A status lamp and an infrared receiver look out through the sloping cover of a window cleaning robot. This piece fills the opening round them. Z is measured from the top of their circuit board, X and Y from the opening's middle, in mm.

- Cover opening: round-ended, 13.3 x 7.5, long side along X, narrowing outward by 0.6 degrees a side.
- The cover has a flat seat round the opening at Z 1.3, facing the board.
- The cover's outside lies at about Z 7.2 in the middle and rises toward +Y at 25 degrees.
- Lamp and receiver: at X ±2.7, 3 across and 5.2 high, with a foot 3.8 across and 1 high.
- Both need a clear view outward.
- Splashes and sunlight; 50,000 a year.

Board and cover seat already face each other 1.3 mm apart, so a flange of that height, 2.4 mm larger than the body, traps the piece without screws or glue. The body is 13 x 7.2 mm, which leaves 0.15 mm a side in the opening, and takes the same draft. Its outer face is cut at 25 degrees to continue the cover.

I mould it in PC. Two 3.2 mm holes run right through, so neither light nor infrared has to pass the plastic. They leave walls of 2 mm or more in the body. At the board each hole widens to 4.1 mm for 1.2 mm, to clear the foot of the lamp.

The holes fit the lamps closely but don't seal, so a little water can get past.

CAD program (build123d, mm):

```python
"""Window. The top of the circuit board, the brief's Z 0, lies at Z 43 here."""

import math
from build123d import *

DRAFT = 0.6
DISH_RIM_Z = 55.5
WINDOW_SIZE = (13, 7.2)
WINDOW_Z = 50.2
WINDOW_SLOPE = 25
LAMP_X = 2.7
LAMP_HOLE = 3.2
WINDOW_SEAT_Z = 44.3
BOARD_T = 1.2
LAMP_BOARD_Z = 41.8


def level(z):
    return Plane.XY.offset(z)


def rod(d, z0, z1):
    return Solid.make_cylinder(d / 2, abs(z1 - z0), level(min(z0, z1)))


def post(d, z0, z1, draft=DRAFT):
    """A round boss or core, d across at z0, that narrows toward z1."""
    h = abs(z1 - z0)
    return Solid.make_cone(d / 2, d / 2 - h * math.tan(math.radians(draft)), h, Plane((0, 0, z0), z_dir=(0, 0, z1 - z0)))


def drawn(sketch, z0, z1, draft=DRAFT):
    """A sketch at z0, drawn to z1 with draft."""
    solid = Solid.extrude_taper(sketch.face(), (0, 0, abs(z1 - z0)), draft)
    return Pos(0, 0, z0) * (solid if z1 > z0 else solid.mirror(Plane.XY))


def slot(length, width, at=(0, 0), turn=0):
    with BuildSketch() as s:
        with Locations(at):
            SlotOverall(length, width, rotation=turn)
    return s.sketch


foot_z = LAMP_BOARD_Z + BOARD_T
with BuildPart() as window:
    add(drawn(slot(*WINDOW_SIZE), foot_z, DISH_RIM_Z))
    split(bisect_by=Plane((0, 0, WINDOW_Z)).rotated((WINDOW_SLOPE, 0, 0)), keep=Keep.BOTTOM)
    add(drawn(slot(WINDOW_SIZE[0] + 2.4, WINDOW_SIZE[1] + 2.4), foot_z, WINDOW_SEAT_Z))
    with Locations((-LAMP_X, 0), (LAMP_X, 0)):
        add(post(LAMP_HOLE, foot_z, DISH_RIM_Z), mode=Mode.SUBTRACT)
        add(rod(4.1, foot_z, foot_z + 1.2), mode=Mode.SUBTRACT)

result = window.part
```
